A lift-out rack for test tubes has two plastic discs, one above the other, that need to be held apart at four places.

- Distance between the discs' facing sides: 47 mm.
- Three places lie 112.5 mm from the centre, the fourth at the centre. The nearest tube comes to 106.8 mm from the centre, and the discs end at 120 mm.
- An M3 screw or stud enters each end, 5 to 7 mm deep.
- The centre one carries the whole rack when it is lifted by its handle: 2.5 kg with full tubes, and three times that when jerked.
- Spilled buffer runs over it; it gets rinsed.
- 1,200 a year.

An 8 mm round rod fits between tubes and rim: at 112.5 mm it leaves at least 1.7 mm to the nearest tube and 3.5 mm to the disc's edge. One size then serves all four places.

Acetal rod needs no finish against salt water. I cut it, face it to 47 mm and tap both ends M3. Facing matters because the four lengths decide whether the discs lie parallel.

The centre post is the loaded one. A jerk of 75 N hangs on 5 mm of thread; counting half the thread's cylinder, 23.6 mm², that is 3.2 MPa in shear, far below what acetal bears. The threads are 9 mm deep, so the longest screw, at 7 mm, clamps the disc before it reaches the bottom.

The part in build123d (millimetres):

```python
"""Rack post."""

from build123d import *

UP = (Align.CENTER, Align.CENTER, Align.MIN)
HANG = (Align.CENTER, Align.CENTER, Align.MAX)
CUT = Mode.SUBTRACT
DOWN = Rot(180, 0, 0)
PITCH = {3: 0.5, 4: 0.7, 5: 0.8, 6: 1, 8: 1.25, 12: 1.75}  # ISO metric coarse
DISH_LEDGE = 140
DISC_T = 3
DISC_Z = (DISH_LEDGE, 166, 216)
RACK_POST_D, RACK_POST_THREAD = 8, 9


def bore(places, d, depth):
    """Plain holes, going down the z axis of each place."""
    with Locations(*places):
        Cylinder(d / 2, depth, align=HANG, mode=CUT)


def tapped(places, d, depth, pitch=None):
    """Blind tapped holes; the core hole runs three pitches further."""
    pitch = pitch or PITCH[d]
    bore(places, d, depth)
    bore(places, round(d - pitch, 1), depth + 3 * pitch)


length = DISC_Z[2] - DISC_Z[1] - DISC_T
with BuildPart() as post:
    Cylinder(RACK_POST_D / 2, length, align=UP)
    tapped([Pos(0, 0, length), Pos(0, 0, 0) * DOWN], 3, RACK_POST_THREAD)

result = post.part
```
